Five lit digits and four keys on a drive's front panel need a lid that is opened by hand for settings and read through when shut. Datum: x up the panel, z across, d outward; panel face at d 150, its top edge at x 160, rounded 3 mm about the hinge axis.

- Digits: x 145.7 to 154.3, z 8.2 to 45.8.
- Keys: 5 mm across at x 141, z 13.5 to 40.5; they stand 0.6 mm over the panel and must not be pressed by the lid.
- Hinge: two fixed stubs, 2 mm across and 0.9 long, on the axis x 157, d 147. They point toward each other from z 3.6 and 49.9, in slots 3 mm wide.
- Catch edge on the panel: x 136, d 144.4, z 24.75 to 29.25. It borders a window that reaches to x 137.6, z 24.5 to 29.5; a circuit board lies behind at d 142.5.
- Travel 0 to 90°. A sprung nub at z 25 to 29 stands 0.33 mm out of the panel's rounded edge; the lid's back rides over it and rests on it when open.
- No loose hinge parts and no tools; flame-retardant. 10,000 a year.

The lid must be seen through, bend without cracking and resist fire. Smoked PC V0 does all three, and one moulding includes hinge and catch.

The plate is 25 × 48.5 mm and 2 thick, enough to cover digits and keys. A pocket in its back leaves 0.25 mm over the key tops.

Each hinge eye is closed, 4.4 mm across and 2 thick, with a 2.2 mm bore. To fit the door, it is bowed until both eyes pass the 0.9 mm stubs, and a lead-in on each eye helps. Once it springs straight, the eyes cannot come off by a pull on the door.

A short arm with a barb 0.45 mm deep takes the panel's edge. Its 45° ramp lets go when the door is pulled. A lip 0.6 mm proud, hollowed 1.2 mm underneath, gives a fingernail its hold. Slides in the mould form the eyes and the barb.

The part in build123d (millimetres):

```python
"""Door. x and z are the brief's; its d runs along -y."""

from math import radians, tan
from build123d import *

HEIGHT = 160
DEPTH = 150
DOOR_X, DOOR_Z, DOOR_T, HINGE_AT, HINGE_D, HINGE_Z = 135, (2.5, 51), 2, (157, 147), 2, (4.7, 48.8)
EYE_D, EYE_T, EYE_PLAY, STUB_L = 4.4, 2, 0.1, 0.9  # the door is bowed to spring its two closed eyes over stubs in the cover
GRIP_Z, GRIP_L, GRIP_PROUD, GRIP_UNDER = (31, 48), 3.5, 0.6, 1.2  # the door's lip, with room for a nail under it
CATCH_X = DOOR_X + 1
CATCH_D = 144.4
CATCH_Z = (25, 29)
CATCH_DEEP = 0.45
KEY_PROUD = 0.6
KEY_X = 141
KEY_ROW = (13.5, 22.5, 31.5, 40.5)
CUT = Mode.SUBTRACT
FRONT = Plane.XZ  # the drive's front: x, z, depth
FOOT = Plane(origin=(0, 0, 0), x_dir=(0, -1, 0), z_dir=(-1, 0, 0))  # the drive's foot: depth, z, outward


def pads(boxes, w0, w1, draft=0, r=0, on=Plane.XY, mode=Mode.ADD):
    """Rectangles (u0, u1, v0, v1) on a plane, extruded from w0 to w1."""
    with BuildSketch(on.offset(w0)) as sketch:
        for u0, u1, v0, v1 in boxes:
            with Locations(((u0 + u1) / 2, (v0 + v1) / 2)):
                RectangleRounded(abs(u1 - u0), abs(v1 - v0), r) if r else Rectangle(abs(u1 - u0), abs(v1 - v0))
    extrude(sketch.sketch, amount=abs(w1 - w0), dir=on.z_dir * (1 if w1 > w0 else -1), taper=draft, mode=mode)


def pad(u0, u1, v0, v1, w0, w1, **how):
    pads([(u0, u1, v0, v1)], w0, w1, **how)


def brick(x0, x1, d0, d1, z0, z1, **how):
    pad(x0, x1, -d1, -d0, z0, z1, **how)


def plan(points):
    return [(x, -d) for x, d in points]


def prism(points, w0, w1, draft=0, on=Plane.XY, mode=Mode.ADD):
    with BuildSketch(on.offset(w0)) as sketch:
        with BuildLine():
            Polyline(*points, close=True)
        make_face()
    extrude(sketch.sketch, amount=abs(w1 - w0), dir=on.z_dir * (1 if w1 > w0 else -1), taper=draft, mode=mode)


def turned(profile, at=((0, 0),), on=Plane.XY, mode=Mode.ADD):
    """A profile of (radius, height), revolved about the plane's normal at each place."""
    with BuildPart(mode=Mode.PRIVATE) as one:
        with BuildSketch(Plane.XZ):
            with BuildLine():
                Polyline(*profile, close=True)
            make_face()
        revolve(axis=Axis.Z)
    add([one.part.moved(on.location * Pos(u, v)) for u, v in at], mode=mode)


def posts(at, d, w0, w1, draft=0, **how):
    turned([(0, w0), (d / 2, w0), (d / 2 - abs(w1 - w0) * tan(radians(draft)), w1), (0, w1)], at, **how)


EYE_FACES = [(z - way * EYE_T / 2, way) for z, way in zip(HINGE_Z, (1, -1))]
DOOR_BACK = DEPTH + 0.1

x, d = HINGE_AT
with BuildPart() as part:
    pad(DOOR_X, HEIGHT, *DOOR_Z, DOOR_BACK, DOOR_BACK + DOOR_T, draft=3, r=0.8, on=FRONT)
    prism(plan([(HEIGHT - 1.2, DOOR_BACK + DOOR_T), (HEIGHT, DOOR_BACK + DOOR_T), (HEIGHT, DOOR_BACK + DOOR_T - 1)]), *DOOR_Z, mode=CUT)
    pad(DOOR_X + 0.11, DOOR_X + GRIP_L, *GRIP_Z, DOOR_BACK + DOOR_T, DOOR_BACK + DOOR_T + GRIP_PROUD, draft=5, on=FRONT)
    pad(DOOR_X - 1, DOOR_X + GRIP_L - 1.2, GRIP_Z[0] + 1.2, GRIP_Z[1] - 1.2, DOOR_BACK, DOOR_BACK + GRIP_UNDER, draft=5, on=FRONT, mode=CUT)
    for z, way in EYE_FACES:
        with BuildPart():
            brick(x - EYE_D / 2, x + EYE_D / 2, d, DOOR_BACK, z, z + way * EYE_T)
            posts(plan([HINGE_AT]), EYE_D, z, z + way * EYE_T)
            posts(plan([HINGE_AT]), HINGE_D + 2 * EYE_PLAY, z, z + way * EYE_T, mode=CUT)
            tip = d - EYE_D / 2
            prism([(tip, z), (tip + STUB_L, z), (tip, z + way * STUB_L)], EYE_D - x, -EYE_D - x, on=FOOT, mode=CUT)  # lead-in for the stub
    # Catch, with a ramp of 45 degrees that lets go, and room for the keys
    arm = [(0.05, DOOR_BACK - CATCH_D), (1.2, DOOR_BACK - CATCH_D), (1.05, -1.5), (0.1, -1.5), (-CATCH_DEEP, -CATCH_DEEP - 0.1), (0.05, -0.05)]
    prism(plan([(CATCH_X + u, CATCH_D + v) for u, v in arm]), *CATCH_Z)
    pad(KEY_X - 3.1, KEY_X + 3.1, KEY_ROW[0] - 3.1, KEY_ROW[-1] + 3.1, DOOR_BACK, DEPTH + KEY_PROUD + 0.25, draft=30, r=3, on=FRONT, mode=CUT)

result = part.part
```
